Design the pin on which one planet gear turns, in the greased reduction gear of a floor polisher. It sits in a 9.97 mm bore through a steel carrier 12 mm thick. Counting up from the carrier's top face, there is a 1 mm shim, then the gear, 15 mm wide, and a fixed ceiling at 20 mm. The gear holds a drawn-cup needle bearing, 10 × 14 × 12 mm, which has no inner ring, so its needles roll on the pin itself at up to 525 rpm. Three pins share the carrier's 87 N m peak at a radius of 36 mm, which puts 806 N on each at the middle of the gear. The pin must also keep the gear from climbing off. The yearly need is 360.

Because the needles roll directly on the pin, its surface is a bearing race. I turn it from 16MnCr5, case harden it to 60 HRC, 0.5 mm deep, and grind the shank to 10 mm. The core stays tough.

The same ground diameter runs on into the carrier, where the 9.97 mm bore gives 0.03 mm of press fit over the full 12 mm. One diameter means one grinding cut and no step at the place that bends most.

That place is the carrier's face, 8.5 mm from the middle of the gear: 806 N × 8.5 mm / 98 mm³ = 70 MPa, which is low for this steel.

An 18 mm head, 2 mm thick, keeps the gear on and leaves it 0.2 mm of end play. It ends 1.8 mm below the ceiling. A 0.5 mm radius under the head avoids a sharp corner. The pin is pressed in from above, through the gear, so no clip is needed.

The model, in CadQuery:

```python
"""Planet pin, about its own axis. Heights count from the floor: the carrier's underside is at 121, its top face at 133."""

import cadquery as cq

CARRIER_Z = 121
GEAR_Z = 134
GEAR_W = 15
PLANET_PIN = 10

GEAR_TOP = GEAR_Z + GEAR_W

pin = (
    cq.Workplane("XZ")
    .moveTo(0, CARRIER_Z)
    .lineTo(PLANET_PIN / 2 - 0.5, CARRIER_Z)
    .lineTo(PLANET_PIN / 2, CARRIER_Z + 0.5)
    .lineTo(PLANET_PIN / 2, GEAR_TOP + 0.2 - 0.5)
    .tangentArcPoint((PLANET_PIN / 2 + 0.5, GEAR_TOP + 0.2), relative=False)
    .lineTo(9, GEAR_TOP + 0.2)
    .lineTo(9, GEAR_TOP + 2.2 - 0.3)
    .lineTo(9 - 0.3, GEAR_TOP + 2.2)
    .lineTo(0, GEAR_TOP + 2.2)
    .close()
    .revolve(360, (0, 0), (0, 1))
)

result = pin
```
